Design the removable nose of a 1.2 kg camera airplane that lands on grass, 5,000 a year, with y measured aft from 0.75 mm ahead of the nose tip, z up from the belly skids and x from the centre plane. It meets the body on a joint through y 61, z 31 that leans 7.5° forward going up and falls back 1° to each side of the centre plane, where the body is 89 mm wide and reaches from z 6 to 66. The body has a passage 61 mm wide, from z 14.3 to about 54.5 at its sides, and two 6 x 3 mm magnets at x ±36.5, z 33. Inside go a 19 mm square camera (front at y 14, axis at z 26, barrel 13 mm and lens 9.2 mm across), held by soft pads 46 x 30.6 mm from y 14 to 26, and a battery cradle 49 mm wide from y 30 back, from z 14 to 39.5, with a 44 mm wide pack up to z 46.5 behind y 35; a microphone needs a 5 mm hole in the top at y 48.

The nose takes the first knock and has to come off for the camera, so it is moulded in expanded polypropylene foam, which gives and recovers.

All the large rooms open toward the joint, so the mould draws along y. The camera pocket is 44 mm wide at its front, so the 46 mm pads are squeezed and hold the camera without screws. Behind it the bay is 50.6 mm wide at y 28 and widens aft, which clears the 49 mm cradle.

Two cheeks reach 5.3 to 10.5 mm into the body's passage, since the joint leans. Near the joint each stands about 0.2 mm over the passage's half width, so the foam grips lightly and sets the nose sideways, while the magnets hold it on. The lens hole is 10.2 mm at its inner end and tapers at 3.2°, because the mould's halves shut on each other there. The grooves along the sides run out toward the tip so that they draw too. Only the microphone hole needs a slide. The pin that cuts it narrows by 1° a side, so it is 6.3 mm at its start at z 88, which leaves 5.4 mm at the skin and 5.1 mm at the bay's roof, where the microphone needs 5 mm. A pin that starts at 5 mm would leave only 4.1 mm and 3.8 mm.

CAD program (build123d, mm):

```python
"""Nose."""

import functools
import math
from itertools import accumulate
from build123d import *

DRAFT = 1
FOAM_DRAFT = 2
SHUT_DRAFT = 3.2  # on the edges of openings, where the mould's halves shut on each other
HULL_ROWS = [(50, 43.3, 6.3, 31, 64.5, 1), (61.5, 44.3, 6, 31, 67, 1), (84, 46, 5.5, 31.5, 71.3, 1), (120, 48.5, 5, 32, 75, 1),
             (160, 50.5, 4, 33, 77.3, 1), (200, 52, 3.5, 33, 78, 1), (240, 52, 3.5, 33, 77.2, 1), (280, 50, 4, 33, 74, 0.95),
             (320, 45.5, 5, 32, 69, 0.85), (350, 40, 7, 31.5, 64.3, 0.7), (380, 31.5, 9.3, 31.5, 58.5, 0.45),
             (400, 25.2, 11.8, 31.5, 53.5, 0.3), (420, 18.3, 15.5, 31.5, 48.3, 0.15), (436.5, 12.7, 18.8, 31.5, 44.2, 0)]
NOSE_ROWS = [(2, 17, 18, 30, 40.5, 0.45), (3.2, 22.5, 15.3, 30, 43.5, 0.55), (8, 29.3, 12, 30, 47.5, 0.75), (16, 34.3, 9.5, 31, 51.2, 0.9),
             (33, 40, 7.2, 31, 57.5, 1), (47, 42.8, 6.4, 31, 62, 1), (64, 44.5, 5.9, 31, 66.7, 1)]
NOSE_JOINT, NOSE_JOINT_Z, NOSE_RAKE = 61, 31, 7.5
NOSE_MAGNETS = [(x, 61.4, 33) for x in (36.5, -36.5)]  # level with the middle of the joint
MAGNET_D, MAGNET_H = 6, 3
PASSAGE_HALF = 30.5
CHEEK_Z = (14.6, 54)  # of the nose, in that passage
NOSE_GROOVES = ((20, 52), (34, 38.8, 3))
LENS_Z = 26
CAMERA_Y = 14
CAMERA_BAY = (44, 16.4, 45)  # width, floor, roof
NOSE_BAY = [(28, 50.6, 13, 49.5), (76, 53, 11.8, 59)]  # for the front of the battery: y, width, floor, roof


def tan(degrees):
    return math.tan(math.radians(degrees))


def along(rows, at):
    """The row at a station, on curves through the given rows that never overshoot them."""
    steps = [b[0] - a[0] for a, b in zip(rows, rows[1:])]
    rates = [[(v - u) / h for u, v in zip(a, b)] for a, b, h in zip(rows, rows[1:], steps)]
    slopes = [rates[0], *([2 * p * q / (p + q) if p * q > 0 else 0 for p, q in zip(a, b)] for a, b in zip(rates, rates[1:])), rates[-1]]
    k = max([0, *(i for i, row in enumerate(rows[:-1]) if row[0] <= at)])
    t, h = (at - rows[k][0]) / steps[k], steps[k]
    return [(1 + 2 * t) * (1 - t) ** 2 * a + t * (1 - t) ** 2 * h * p + t * t * (3 - 2 * t) * b + t * t * (t - 1) * h * q
            for a, b, p, q in zip(rows[k], rows[k + 1], slopes[k], slopes[k + 1])]


def spaced(first, last, count):
    return [first + (last - first) * k / (count - 1) for k in range(count)]


def evenly(points, count):
    """Points at even steps along a polyline."""
    run = [0, *accumulate(math.dist(a, b) for a, b in zip(points, points[1:]))]
    found = []
    for s in spaced(0, run[-1], count):
        k = max(i for i in range(len(points) - 1) if run[i] <= s)
        found.append(tuple(a + (b - a) * (s - run[k]) / (run[k + 1] - run[k]) for a, b in zip(points[k], points[k + 1])))
    return found


def spline(points):
    return Edge.make_spline([Vector(p) for p in points], parameters=list(range(len(points))))


def prism(plane, corners, depth, draft=0, radius=0):
    """A polygon drawn out from a plane; with draft it narrows as it goes."""
    with BuildPart() as part:
        with BuildSketch(plane) as outline:
            Polygon(*corners, align=None)
            if radius:
                fillet(outline.vertices(), radius)
        extrude(amount=abs(depth), dir=plane.z_dir * math.copysign(1, depth), taper=draft)
    return part.part


def rectangle(xs, ys):
    return [(xs[0], ys[0]), (xs[1], ys[0]), (xs[1], ys[1]), (xs[0], ys[1])]


def about(middle, size):
    return middle - size / 2, middle + size / 2


def pin(start, way, diameter, length, draft=0):
    """A round pin from a point; with draft it narrows as it goes."""
    plane = Plane(start, z_dir=way)
    if not draft:
        return Solid.make_cylinder(diameter / 2, length, plane)
    return Solid.make_cone(diameter / 2, diameter / 2 - length * tan(draft), length, plane)


def level(z):
    return Plane.XY.offset(z)


def frame_at(y):
    """A plane across the body, drawn on in (x, z); it faces forward."""
    return Plane.XZ.offset(-y)


def mirrored(shape):
    return shape.mirror(Plane.YZ)


def quarter(half, high, full, lean, crown):
    """A quarter of a section, from its widest line to the centre line."""
    power, points = 2 / (2 + 4 * full), []
    for k in range(101):
        turn = math.pi / 4 * (1 - math.cos(math.pi * k / 100))
        rise = math.sin(turn) ** power
        x = (half - lean * abs(high) * rise) * (math.cos(turn) ** power if k < 100 else 0)
        points.append((x, high * rise * (1 - crown * (x / half) ** 2)))
    return points


def hull_quarters(row):
    _, half, belly, chine, back, full = row
    lean = 0.03 + 0.12 * full
    return [[(x, chine + z) for x, z in quarter(half, end - chine, full, lean, crown * full)] for end, crown in ((back, 0.2), (belly, 0.1))]


def hull_section(row, rake=0):
    edges = []
    for side in hull_quarters(row):
        half = evenly(side, 10)
        edges.append(spline([(x, row[0] - tan(rake) * (z - NOSE_JOINT_Z), z) for x, z in half + [(-x, z) for x, z in half[-2::-1]]]))
    return Wire(edges)


def hull_x(y, z, rows=HULL_ROWS):
    """The body's half width at a height."""
    row = along(rows, y)
    side = hull_quarters(row)[z < row[3]]
    for (x0, z0), (x1, z1) in zip(side, side[1:]):
        if (z0 - z) * (z1 - z) <= 0:
            return x0 + (x1 - x0) * (z - z0) / (z1 - z0)
    return 0


@functools.cache
def nose_skin():
    stations = evenly([along(NOSE_ROWS, y)[:2] for y in spaced(NOSE_ROWS[0][0], NOSE_ROWS[-1][0], 240)], 14)
    return Solid.make_loft([hull_section(along(NOSE_ROWS, y), NOSE_RAKE) for y, _ in stations])


@functools.cache
def behind_nose():
    """All behind the raked joint between nose and body."""
    lean = 60 * tan(DRAFT)
    return Pos(0, NOSE_JOINT, NOSE_JOINT_Z) * Rot(NOSE_RAKE, 0, 0) * prism(level(-120), [(-60, lean), (0, 0), (60, lean), (60, 450), (-60, 450)], 240)


def groove(floor, flank):
    """A V-groove in the left side through points of its floor; flank is its half width, as a vector."""
    out, flank = Vector(1.7, 0, 0), Vector(flank)
    return Solid.make_loft([Wire.make_polygon([p, p + out - flank, p + out + flank]) for p in map(Vector, floor)], ruled=True)


def nose_grooves():
    """They run out toward the tip, so that the mould draws."""
    ends, heights = NOSE_GROOVES
    return [groove([(hull_x(y + tan(NOSE_RAKE) * (z - NOSE_JOINT_Z), z, NOSE_ROWS) - depth, y, z) for y, depth in zip(spaced(*ends, 4), (-0.3, 0.4, 0.4, 0.4))],
                   (0, 0, 1.1)) for z in spaced(*heights)]


def nose_rooms():
    width, floor, roof = CAMERA_BAY
    spread = 20 * tan(1.5)
    with BuildPart() as bay:
        for y, wide, low, high in NOSE_BAY:
            with BuildSketch(frame_at(y)):
                with Locations((0, (low + high) / 2)):
                    RectangleRounded(wide, high - low, 2.5)
        loft(ruled=True)
    return [prism(frame_at(CAMERA_Y + 20), rectangle(about(0, width + 2 * spread), (floor - spread, roof + spread)), 20, 1.5, 3), bay.part,
            pin((0, CAMERA_Y + 1, LENS_Z), (0, -1, 0), 14, 9, FOAM_DRAFT), pin((0, 7, LENS_Z), (0, -1, 0), 10.2, 5, SHUT_DRAFT),
            *(pin((x, y - MAGNET_H, z), (0, 1, 0), MAGNET_D, 8) for x, y, z in NOSE_MAGNETS)]


def microphone_hole():
    return pin((0, 48, 88), (0, 0, -1), 6.3, 44, DRAFT)  # its draft leaves 5.1 at the bay's roof


@functools.cache
def make_nose():
    with BuildPart() as part:
        add(nose_skin())
        add(behind_nose(), mode=Mode.SUBTRACT)
        for hand in (1, -1):  # cheeks that enter the body
            cheek = rectangle(sorted((hand * (PASSAGE_HALF - 4), hand * (PASSAGE_HALF + 0.3))), CHEEK_Z)
            add(prism(frame_at(56), cheek, -13, 1.5, 1.8))
        with BuildSketch(Plane((0, NOSE_ROWS[0][0] - 0.5, NOSE_JOINT_Z), x_dir=(1, 0, 0), z_dir=Vector(0, 1, 0).rotate(Axis.X, NOSE_RAKE))):  # bezel
            with Locations((0, NOSE_JOINT_Z - LENS_Z - 1)):
                SlotOverall(29, 14)
        extrude(amount=1.4, taper=30, mode=Mode.SUBTRACT)
        add([pin((x, 1, LENS_Z), (0, 1, 0), 2.8, 5.5, FOAM_DRAFT) for x in (-9.5, 9.5)], mode=Mode.SUBTRACT)
        with BuildSketch(Pos(0, 26, 60.8) * Rot(20, 0, 0) * Plane.XY) as spindle:  # flute on the crown
            with BuildLine():
                ThreePointArc((0, -36), (6.5, 0), (0, 36))
                Line((0, 36), (0, -36))
            make_face()
        revolve(axis=Axis((0, 26, 60.8), Vector(0, 1, 0).rotate(Axis.X, 20)), mode=Mode.SUBTRACT)
        add([*nose_grooves(), *map(mirrored, nose_grooves())], mode=Mode.SUBTRACT)
        add(nose_rooms(), mode=Mode.SUBTRACT)
        add(microphone_hole(), mode=Mode.SUBTRACT)
    return part.part


result = make_nose()
```
